- One of eight soft links that carry a drone's camera gimbal and keep propeller vibration out of the picture.
- It joins two parallel plates, each 2 mm thick, with 13.5 mm between their facing surfaces. Each plate has a 6.8 mm hole on the damper's axis.
- It hangs in tension: 0.67 N at rest, 3.4 N in a 5 g landing. It must also give sideways.
- It goes in and comes out by hand, with no screws or glue.
- The next damper's axis is 25 mm away. There is 10 mm free beyond each plate.
- Outdoors from -10 to 50 °C, in sun and drizzle.
- 8,000 a year.

Silicone stays soft across the whole temperature range and stands sunlight. Between the plates the damper is a hollow ball, 15.7 mm across and 9.8 mm high with a 1.6 mm wall, so it yields by bending its wall in every direction. Its stiffness has to be tested on the gimbal.

Each end has a 7 mm groove, 2 mm wide, that grips the 6.8 mm hole. A flange 11.7 mm across and 2 mm thick holds it there. The 5 mm bore runs right through, so the flange can fold as it is pushed into the plate. At the groove the section is 18.8 mm², and 3.4 N gives only 0.18 MPa.

The mould parts along the axis, round a core. The core is 12.5 mm across inside the ball, so the 5 mm bore stretches to two and a half times its size when the damper is stripped off. Silicone allows that. A 0.8 mm radius eases the corner between ball and neck.

The part in CadQuery (millimetres):

```python
"""Damper."""

import cadquery as cq

PLATE_T, PLATE_GAP = 2, 13.5
BALL_D, BALL_H, BALL_WALL = 15.7, 9.8, 1.6
DAMPER_NECK, DAMPER_FLANGE_D, DAMPER_FLANGE_T, DAMPER_BORE = 8, 11.7, 2, 5
DAMPER_GROOVE = 7


def damper_room():
    """The bore and the hollow of a damper."""
    end = PLATE_GAP / 2 + PLATE_T + DAMPER_FLANGE_T
    mouth = BALL_H / 2 - BALL_WALL + 0.2
    return (
        cq.Workplane("XZ")
        .moveTo(0, -end)
        .lineTo(DAMPER_BORE / 2, -end)
        .lineTo(DAMPER_BORE / 2, -mouth)
        .threePointArc((BALL_D / 2 - BALL_WALL, 0), (DAMPER_BORE / 2, mouth))
        .lineTo(DAMPER_BORE / 2, end)
        .lineTo(0, end)
        .close()
        .revolve(360, (0, 0, 0), (0, 1, 0))
    )


neck, groove, flange = DAMPER_NECK / 2, DAMPER_GROOVE / 2, DAMPER_FLANGE_D / 2
seat = PLATE_GAP / 2 + PLATE_T
end = seat + DAMPER_FLANGE_T

profile = (
    cq.Workplane("XY")
    .moveTo(0, end)
    .lineTo(flange, end)
    .lineTo(flange, seat)
    .lineTo(groove, seat)
    .lineTo(groove, PLATE_GAP / 2)
    .lineTo(neck, PLATE_GAP / 2)
    .lineTo(neck, BALL_H / 2)
    .threePointArc((BALL_D / 2, 0), (neck, -BALL_H / 2))
    .lineTo(neck, -PLATE_GAP / 2)
    .lineTo(groove, -PLATE_GAP / 2)
    .lineTo(groove, -seat)
    .lineTo(flange, -seat)
    .lineTo(flange, -end)
    .lineTo(0, -end)
    .close()
    .val()
)
ball_corners = cq.selectors.BoxSelector(
    (neck - 0.1, -BALL_H / 2 - 0.1, -1), (neck + 0.1, BALL_H / 2 + 0.1, 1)
)
outline = (
    cq.Sketch()
    .face(profile)
    .vertices(ball_corners)
    .fillet(0.8)
    .reset()
    .vertices(">X and (>Y or <Y)")
    .fillet(0.5)
    .reset()
)

damper = (
    cq.Workplane("XZ")
    .placeSketch(outline)
    .revolve(360, (0, 0, 0), (0, 1, 0))
    .cut(damper_room())
)

result = damper
```
